A cabinet's left door hangs on this upright, which also covers the front edge of the 22 mm thick case side; 120 a year are made for heated homes. With x = 0 at the door opening, y = 0 at the front face and z = 0 at the floor, the side's outer face is at x = −75 and its front edge at y = 22; two 30 mm thick rails meet x = 0 with tenons 30 long, 70 high and 9.8 thick, centred at y = 15 and z = 70 and 1,936, with 3 mm radii at their roots, and the upper rail ends at z = 2,000. Three butt hinges, 100 high, are centred at z = 286, 1,006 and 1,726, with leaves reaching back to y = 26 and set 2 mm into the edge, and 3.5 by 25 screws at y = 15, at each centre and 36 above and below; the door weighs 125 N, acting 225 mm from the hinge axis.

The hinges load this piece lightly: 125 N × 225 / 1,440 mm puts about 20 N of pull on the top one. Pine 75 by 30 suffices, and it matches the rails' thickness.

A rebate 22 wide and 8 deep fits over the side's front edge. It locates the frame and leaves a lip against the side's inner face. Both pieces have upright grain, so they can be glued along their whole length.

The mortises are 10 wide, 70.2 high and 31 deep, leaving 10 mm cheeks and 1 mm beyond the tenon's end. Each has a longer, round-ended mouth 4 deep, because the tenon's rounded root would otherwise hold the shoulder off.

The hinge recesses are 2 deep and 101 long. The half millimetre at each end means that the screws place the leaf, through 2.5 mm pilot holes 26 deep. The mortises are routed, then squared with a hollow chisel; sawing, routing and drilling do the rest.

The model, in CadQuery:

```python
"""Left frame stile. Inner edge at x = 0; the side lies in the rebate behind."""

import cadquery as cq

HEIGHT = 2000
FIT, SLIDE = 0.2, 0.5  # room in glued joints, and at each end of a hinge leaf
SIDE_T = 22
FRAME_W, FRAME_T, FRAME_REBATE = 75, 30, 8  # thickness and rebate
SILL_Z, HEAD_Z = 140, 1872  # the door opening
GAP = 2
DOOR_T = 30
MORTISE_W, MORTISE_DEPTH, MOUTH_OVER, MOUTH_DEPTH = 10, 31, 7, 4  # the mouth takes the tenon's round root
WIDE_TENON_W = 70
HINGE_L = 100
HINGE_PITCH = 720
HINGE_OUT = 4
LEAF_W = 30
LEAF_R = 6
RECESS = 2
LEAF_HOLES = (-36, 0, 36)
RECESS_L = HINGE_L + 2 * SLIDE  # the leaves lie free at both ends; the screws place them
HINGE_SCREW = (3.5, 25)
PILOT = {HINGE_SCREW: 2.5}
HINGE_PILOT = 26
DOOR_H = HEAD_Z - SILL_Z - 2 * GAP
DOOR_Z = SILL_Z + GAP
HINGE_Z = [DOOR_H / 2 + i * HINGE_PITCH for i in (-1, 0, 1)]
FRAME_TENONS = [(SILL_Z / 2, WIDE_TENON_W), ((HEAD_Z + HEIGHT) / 2, WIDE_TENON_W)]


def block(xs, ys, zs):
    """A box between two values on each axis."""
    return (
        cq.Workplane("XY")
        .box(xs[1] - xs[0], ys[1] - ys[0], zs[1] - zs[0], centered=False)
        .translate((xs[0], ys[0], zs[0]))
    )


def cut_mortises(part, tenons, depth):
    """Square mortises in the edge at x = 0, for tenons of (height, width)."""
    for z, width in tenons:
        edge = cq.Workplane("YZ", origin=(0, DOOR_T / 2, z))
        mortise = edge.rect(MORTISE_W, width + FIT).extrude(-depth)
        mouth = edge.slot2D(width + 2 * MOUTH_OVER, MORTISE_W, 90).extrude(-MOUTH_DEPTH)
        part = part.cut(mortise).cut(mouth)
    return part


def cut_hinge_seats(part, x, facing, z0):
    """Recesses and pilot holes for three leaves in the edge at x."""
    edge = cq.Workplane("YZ", origin=(x, 0, z0))
    seats = (
        edge.pushPoints([(-HINGE_OUT, z) for z in HINGE_Z])
        .rect(2 * LEAF_W + FIT, RECESS_L)
        .extrude(-facing * RECESS)
        .edges("|X")
        .fillet(LEAF_R)
    )
    pilots = (
        edge.pushPoints([(DOOR_T / 2, z + dz) for z in HINGE_Z for dz in LEAF_HOLES])
        .circle(PILOT[HINGE_SCREW] / 2)
        .extrude(-facing * HINGE_PILOT)
    )
    return part.cut(seats).cut(pilots)


part = block((-FRAME_W, 0), (0, FRAME_T), (0, HEIGHT))
part = part.cut(block((-FRAME_W, SIDE_T - FRAME_W), (FRAME_T - FRAME_REBATE, FRAME_T), (0, HEIGHT)))
part = cut_mortises(part, FRAME_TENONS, MORTISE_DEPTH)
part = cut_hinge_seats(part, 0, 1, DOOR_Z)

result = part
```
